If the control of an electric slider fails, its loaded table can run into the end of its travel at 600 mm/s. Two bumpers side by side must stop it there. The impact is estimated at 21 J, so each takes 10.5 J.

Each bumper stands on a flat cast bulkhead, 5 mm thick, over an 8 mm hole, and is fitted from the table's side. Behind the hole, a space 12 mm across and 13 mm deep is free. In normal work the table's flat end face comes within 25 mm of the bulkhead. Leave 3 mm before contact. At 15 mm from the bulkhead, metal parts collide, so the table must have stopped by then.

Measured from the hole's axis, the housing's lip is 14 mm away and the flange of the passing ball nut 14.9 mm. The air is at 5 to 40 °C, with dust, small chips and some grease. We need 6,000 a year.

The bumper is 22 mm long: 25 mm to the table at the end of its stroke, less the 3 mm of free travel. It may then give 7 mm before metal meets.

I chose polyurethane rubber of 90 Shore A, pressed in a two-plate mould. With an assumed modulus of 28 MPa, a 24 mm cylinder of 452 mm² has a stiffness of 28 x 452 / 22 = 575 N/mm. Absorbing 10.5 J then takes √(2 x 10,500 / 575) = 6.0 mm, within the 7 available. The modulus under impact must be tested; a harder batch gives less and pushes harder on the bulkhead.

The 24 mm diameter also leaves 2 mm to the housing's lip and 2.9 mm to the nut's flange. Squeezed by 6 mm, the rubber swells by about 12 x (√(22 / 16) - 1) = 2.1 mm on average, so it may touch them in a crash; this must be tested.

An 8 mm stem fills the hole. Behind the wall, a barb 8.8 mm across holds it, tapering to 6 mm at the tip so that it can be pushed through. No screw is needed, so there is no metal head for the table to strike.

The part in OpenSCAD (millimetres):

```openscad
// Stem bumper. Along z from the face that it stands on; its barbed stem lies below.

$fn = 96;

BUMPER_EDGE = 0.6;
BUMPER_D = 24;
BUMPER_L = 22;
STEM_D = 8;  // their stems snap through the bulkhead
BARB_D = 8.8;
BARB_L = 4;
END_WEB_T = 5;  // the end housing's bulkhead

module bumper() {
    rotate_extrude()
        polygon([
            // barb
            [0, -END_WEB_T - BARB_L],
            [STEM_D / 2 - 1, -END_WEB_T - BARB_L],
            [BARB_D / 2, -END_WEB_T - BUMPER_EDGE],
            [BARB_D / 2, -END_WEB_T],
            // stem
            [STEM_D / 2, -END_WEB_T],
            [STEM_D / 2, 0],
            // bumper, its top edge chamfered
            [BUMPER_D / 2, 0],
            [BUMPER_D / 2, BUMPER_L - BUMPER_EDGE],
            [BUMPER_D / 2 - BUMPER_EDGE, BUMPER_L],
            [0, BUMPER_L]
        ]);
}

bumper();
```
